Sheet covers on a generator's tube cage are held by M6 flange bolts (flange 14.2 mm), each 26 mm from the axis of a 32 mm steel upright, and this small piece gives each bolt its seat on the upright. The cover lies against it 1.25 mm outside the plane of the upright's axis, a square M6 weld nut, 10 mm wide and 5 mm high, has to find room on its back, and it carries about 0.6 kg of panel, up to 45 N when a plug is pushed in or pulled out, and the engine's shake. Eight go into each set, so 160,000 are needed a year, for outdoor use.

The piece must bridge from the tube's side, 16 mm from the axis, to a bolt at 26 mm, and weld easily. A flat 20 mm square of 2.5 mm S235 does this: with the hole in its middle, one edge just touches the tube, and its faces lie 1.25 mm either side of the axis plane.

The square leaves about 3 mm round the bolt's flange and 5 mm round the nut. The hole is a plain 6.6 mm clearance hole, because 2.5 mm of sheet would hold only two and a half turns of M6 thread; the weld nut carries the thread instead. The 45 N, 10 mm from the weld, bends the sheet to about 22 MPa.

The lug is the same whichever way it is turned or flipped, so its nut can be welded to either face. A two-station die pierces and blanks it, and tumbling takes off the burr.

The model, in CadQuery:

```python
"""Lug."""

import cadquery as cq

CLEAR = {3: 3.4, 4: 4.5, 5: 5.5, 6: 6.6, 8: 9, 10: 11}  # ISO 273 clearance holes
STOUT = 2.5
LUG = 20

result = (
    cq.Workplane("XY")
    .box(LUG, LUG, STOUT)
    .edges("|Z")
    .fillet(2)
    .faces(">Z")
    .workplane()
    .hole(CLEAR[6])
)
```
